- Two of these, joined end to end at the middle, make one lower roller that carries an excavator on its track chain.
- Distances are from the roller's middle, along its axis.
- Chain: two rails, each 30 mm wide and centred at 50 mm. Its pins end at 68 mm, their tops 23 mm below the rails' running face. The roller must keep the chain from leaving sideways.
- Bearing: in each outer end a pressed-in bush, 60 mm outside and 60 mm long, on a fixed 50 mm shaft.
- Beam walls stand at 120 mm on both sides.
- Load: up to 38 kN on one roller, half the machine's weight, in mud and grit.
- 12,000 halves a year.

A whole roller has a tread trapped between two flanges, which cannot leave a die along its axis. Half a roller can. I drop forge each half in C45, turn it, harden the rim and weld the two at the middle. The joint is preheated to about 250 °C and cooled slowly, because C45 cracks beside a cold weld. A 5 mm bevel on each half forms the weld groove, in the stretch between the rails where nothing rolls.

The tread is 130 mm in diameter. The flange starts 68 mm from the middle, 3 mm outside the rail, with a 3 mm fillet at its root. It rises 13 mm to 156 mm diameter, so it stays 10 mm clear of the chain's pins. Its inner face slopes and leads a wandering rail back.

Outside the flange a 90 mm hub surrounds a shaft seal and the outer third of the bush. The 60 mm bore runs through to the seal's seat. At 119.5 mm long, each half leaves 0.5 mm to the beam wall. The two bushes see 38,000 / (2 × 50 × 60) = 6.3 MPa.

Without a seal, the 0.5 mm gap would lead mud and grit straight to the bushes. So each half has a 65 mm counterbore, 12 mm deep, in its outer end for a 50 × 65 × 8 mm shaft seal, lip outward and packed with grease. The bush is pressed in flush with the counterbore's floor, and the seal goes in against it. The seal then lies 4 mm inside the end, and its lip runs on the shaft's full diameter. In a seat only 8 mm deep, the lip would run at the edge of the 2 mm chamfer on the shaft's end.

CAD program (CadQuery, mm):

```python
"""Roller half."""

import cadquery as cq

LINK_PIN = 50
BUSH_WALL = 5
ROLLER_D = 130
ROLLER_FLANGE = 156
ROLLER_L = 239
ROLLER_HUB, ROLLER_FILLET, WELD_GROOVE, ROLLER_RIM = 90, 3, 5, (68, 76, 86)  # root, crest and side of a flange
SEAL_D, SEAL_SEAT = 65, 12  # the seat's depth keeps the 8 mm seal's lip off the chamfer at the shaft's end

bore, tread, flange, hub = LINK_PIN / 2 + BUSH_WALL, ROLLER_D / 2, ROLLER_FLANGE / 2, ROLLER_HUB / 2
root, crest, cheek = ROLLER_RIM

result = (
    cq.Workplane("XZ")
    .polyline([
        (bore, 0),
        (tread - WELD_GROOVE, 0),
        (tread, WELD_GROOVE),
        (tread, root),
        (flange, crest),
        (flange, cheek),
        (hub, cheek),
        (hub, ROLLER_L / 2),
        (SEAL_D / 2, ROLLER_L / 2),
        (SEAL_D / 2, ROLLER_L / 2 - SEAL_SEAT),
        (bore, ROLLER_L / 2 - SEAL_SEAT),
    ])
    .close()
    .revolve(360, (0, 0, 0), (0, 1, 0))
    .edges(cq.selectors.NearestToPointSelector((0, 0, root)))
    .fillet(ROLLER_FILLET)
)
```
